A folding arm on a spraying drone is locked open by this hand lever, which draws the joint's two faces together with 2 kN and must not let go under the arm's load. Taking its 6 mm pivot pin as datum, a 9 mm roller on the arm lies 26 mm outward along the arm, and a sprung 4 mm plunger pin comes in 42 mm outward and 1.5 mm away from the arm. The plunger enters 2.5 mm, from one side on left arms and the other on right arms; its place relative to the shut lever varies by up to 0.64 mm. A 7.5 mm coil spring pushes away from the arm 14 mm behind the pivot. The lever works between lugs 18.4 mm apart, opens 25 degrees, where its tail stops on the joint's flat side, 7 mm from the pivot's axis toward the arm, and is worked by a gloved hand in spray and dust; 1,600 are needed a year. The joint's flat side ends 74 mm outward of the pivot; beyond it the arm's tube lies 10 mm from the pivot's axis toward the arm. Full thrust lifts the arm with 450 N, 740 mm outward of the joint's faces, which are 52 mm high. The arm's hinge pin lies 65 mm across from the lever's pivot and leans 13 degrees, so on rear arms the lift also pulls toward folding.

The roller's seat comes first. Its outer flank leans 3 degrees past centre, so the arm's pull turns the lever further shut. Outside the roller 8 mm of metal remains, 18 mm wide. The 2 kN acts 8.5 mm off that section's middle and gives 14 MPa of pull plus 89 of bending, about 100 MPa in all. Full thrust pulls harder. Its 450 N at 740 mm bends the joint with 333 N m, and the faces then bear near one edge, about 25 mm from the lever's mid-plane, against some 13 kN of pull. The lever takes about half, 6.2 kN, and the hinge pin the rest. On rear arms the leaning hinge adds 333 x sin 13° / 0.065, or 1.2 kN. Those 7.4 kN make about 380 MPa. But the section curves round the roller's seat at a 4.5 mm radius, which raises the bending at the seat's root by nearly half, to 328 x 1.47 + 51, or some 530 MPa. 7075-T6 yields near 500, so on rear arms each full thrust overstrains the root, where a crack can start, and the lever as drawn misses its need. The metal outside the roller must grow from 8 to 12 mm. The root then sees 300 MPa of bending and 34 of pull, a margin of 1.5.

The plunger drops into a 5.5 mm through hole, which takes up the 0.64 mm shift. A 30 degree ramp beside the hole lifts the pin as the lever closes, so the hand needn't hold the knob. Hole and ramps serve both faces, and one lever fits left and right arms.

The handle reaches 130 mm from the pivot and tapers from 18 to 8 mm wide. An 8.4 mm pocket in the tail keeps the spring. Every feature is cut along the pivot or square to it, so it is milled from flat bar, tumbled for the hand and anodised.

CAD program (CadQuery, mm):

```python
"""Lock lever. Its pivot stands at x = -12, y = -34, parallel to z; x runs outward along the arm, and y toward the arm."""

import math
import cadquery as cq

SIDES = (-1, 1)
LEAD_IN = 0.5
LOCK_Y, LEVER_X, ROLLER_X, LOCK_PIN_D, ROLLER_D = -34, -12, 14, 6, 9
SEAT_LEAN, SEAT_RELIEF = 3, 0.6  # the lever draws the joint shut by 0.4 and goes 3 degrees past centre
CATCH_X, CATCH_Y, CATCH_HOLE = 30, -35.5, 5.5  # a sprung plunger bolts the shut lever; the hole leaves 0.75 all round its 4 mm pin
RAMP_ANGLE, RAMP_Y, RAMP_L = 30, -32.8, 4  # on both faces of the lever: it lifts the plunger's pin as the lever shuts
LEVER_W = 18
LEVER_TAIL = -33
LEVER_TIP = 118
LEVER_TIP_W = 8
LEVER_TAPER_X = 34
LEVER_OUTLINE = ((LEVER_TAIL, -36), (LEVER_TAIL, -41.5), (-14, -41.5), (2, -46.5), (28, -46.5), (70, -35), (104, -31), (LEVER_TIP, -33.5),
                 (LEVER_TIP, -29.5), (104, -26), (72, -26), (63, -28), (-15, -28), (-20.5, -36))
SPRING_X = -26
SPRING_HEAD = -38
SPRING_SEAT_D = 8.4


def sin(angle):
    return math.sin(math.radians(angle))


def cos(angle):
    return math.cos(math.radians(angle))


def corners_at(body, *places):
    return body.edges("|Z").filter(lambda e: any(math.dist((e.Center().x, e.Center().y), place) < 0.01 for place in places))


def pin_bore(d, length, x, y):
    """A reamed hole with a lead-in at each end."""
    r, z = d / 2, length / 2
    return (
        cq.Workplane("XZ", origin=(x, y, 0))
        .polyline([(0, -z), (r + LEAD_IN, -z), (r, LEAD_IN - z), (r, z - LEAD_IN), (r + LEAD_IN, z), (0, z)])
        .close()
        .revolve(360, (0, 0, 0), (0, 1, 0))
    )


def lever_blank():
    """The seat's outer flank is straight and leans past centre, so the arm's load pulls the lever shut."""
    r, reach = ROLLER_D / 2, 2 * ROLLER_D
    blank = cq.Workplane("XY").polyline(LEVER_OUTLINE).close().extrude(LEVER_W / 2, both=True)
    for first, last, radius in ((2, 7, 20), (9, 12, 20), (12, 13, 5.9), (13, 14, 4.2)):
        blank = corners_at(blank, *LEVER_OUTLINE[first:last]).fillet(radius)

    # seat, in coordinates from the roller's centre
    touch, back = (r * cos(SEAT_LEAN), r * sin(SEAT_LEAN)), (-SEAT_RELIEF - r, 0)
    middle = (SEAT_LEAN - 90) / 2
    seat = (
        cq.Workplane("XY", origin=(ROLLER_X, LOCK_Y, 0))
        .moveTo(*back)
        .threePointArc((-SEAT_RELIEF - r * cos(45), -r * sin(45)), (-SEAT_RELIEF, -r))
        .lineTo(0, -r)
        .threePointArc((r * cos(middle), r * sin(middle)), touch)
        .lineTo(touch[0] - reach * sin(SEAT_LEAN), touch[1] + reach * cos(SEAT_LEAN))
        .lineTo(back[0] - reach * sin(10), back[1] + reach * cos(10))
        .close()
        .extrude(LEVER_W, both=True)
    )
    return (
        blank.cut(seat)
        .edges("|Z")
        .filter(lambda e: abs(e.Center().x - ROLLER_X) < ROLLER_D and e.Center().y > LOCK_Y + r)
        .fillet(1)
    )


RAMP_SLOPE, RAMP_TIP_Y, RAMP_CUT = math.tan(math.radians(RAMP_ANGLE)), RAMP_Y - 1.5, 6.8  # the ramp is the flank of a cone: its tip, its length
RAMP_Z = LEVER_W / 2 + (RAMP_Y - RAMP_TIP_Y) * RAMP_SLOPE

side_view = (
    cq.Workplane("XZ")
    .polyline([(LEVER_TAIL, -LEVER_W), (LEVER_TAPER_X, -LEVER_W), (LEVER_TAPER_X, -LEVER_W / 2), (LEVER_TIP, -LEVER_TIP_W / 2), (LEVER_TIP, LEVER_TIP_W / 2),
               (LEVER_TAPER_X, LEVER_W / 2), (LEVER_TAPER_X, LEVER_W), (LEVER_TAIL, LEVER_W)])
    .close()
    .extrude(60)
)
catch_hole = cq.Workplane("XY").center(CATCH_X, CATCH_Y).circle(CATCH_HOLE / 2).extrude(LEVER_W, both=True)
ramp_d = 2 * RAMP_CUT * RAMP_SLOPE
ramps = (
    cq.Workplane("XZ", origin=(0, RAMP_TIP_Y + RAMP_CUT, 0))
    .pushPoints([(CATCH_X, side * RAMP_Z) for side in SIDES])
    .slot2D(RAMP_L + ramp_d, ramp_d)
    .extrude(RAMP_CUT - 0.5, taper=RAMP_ANGLE)
)
spring_seat = cq.Workplane("XZ", origin=(SPRING_X, -30, 0)).circle(SPRING_SEAT_D / 2).extrude(-30 - SPRING_HEAD)

lever = (
    lever_blank()
    .intersect(side_view)
    .cut(pin_bore(LOCK_PIN_D, LEVER_W, LEVER_X, LOCK_Y))
    .cut(catch_hole)
    .cut(ramps)
    .cut(spring_seat)
)

result = lever
```
